- One of a drone's landing legs, leaning 16.5 degrees from vertical.
- Upper end: sits against the stop of a clamping socket with an 18.1 mm bore, 33 mm deep. An M3 bolt crosses the socket 20 mm from the stop, square to the plane in which the leg leans.
- Lower end: pushes into a rubber ferrule made for 18 mm tube. The ferrule's inside floor must lie 286 mm from the socket's stop to give the aircraft its ground clearance.
- Hard landing: 300 N vertically at the foot, acting 66 mm sideways from the socket's mouth.
- Wet grass, grit and knocks are normal.
- Make 240 a year, as light as the load allows.

Bending at the socket's mouth decides this part: 300 N x 66 mm = 20 N·m. An 18 x 1 mm tube has a section modulus of 215 mm³, so the stress is 92 MPa. Drawn 6061-T6 yields above 240 MPa, which leaves room for a rougher landing. A 2 mm wall would add about 36 g to each leg's 41 g without need.

The leg is sawn to 286 mm from stock tube and anodised against wet and grit. Its only feature is a 3.4 mm cross hole, 20 mm from the upper end, drilled in a jig. The hole runs square to the plane in which the leg leans. It therefore lies on the neutral axis in a landing and takes little from the tube's strength.

The model, in FreeCAD:

```python
"""Leg."""

import FreeCAD as App
import Part
from FreeCAD import Vector

CLEAR = {2: 2.4, 2.5: 2.9, 3: 3.4, 4: 4.5, 5: 5.5, 6: 6.6}

LEG_D = 18
LEG_WALL = 1
LEG_L = 286
SOCKET_STOP = 12
SOCKET_PIN_Z = -32


def tube(d, wall, length):
    base = Vector(0, 0, -length)
    outer = Part.makeCylinder(d / 2, length, base)
    inner = Part.makeCylinder(d / 2 - wall, length, base)
    return outer.cut(inner)


def make_leg():
    leg = tube(LEG_D, LEG_WALL, LEG_L)
    pin_hole = Part.makeCylinder(
        CLEAR[3] / 2, 30, Vector(0, 15, SOCKET_PIN_Z + SOCKET_STOP), Vector(0, -1, 0)
    )
    return leg.cut(pin_hole)


result = make_leg()
Part.show(result)
```
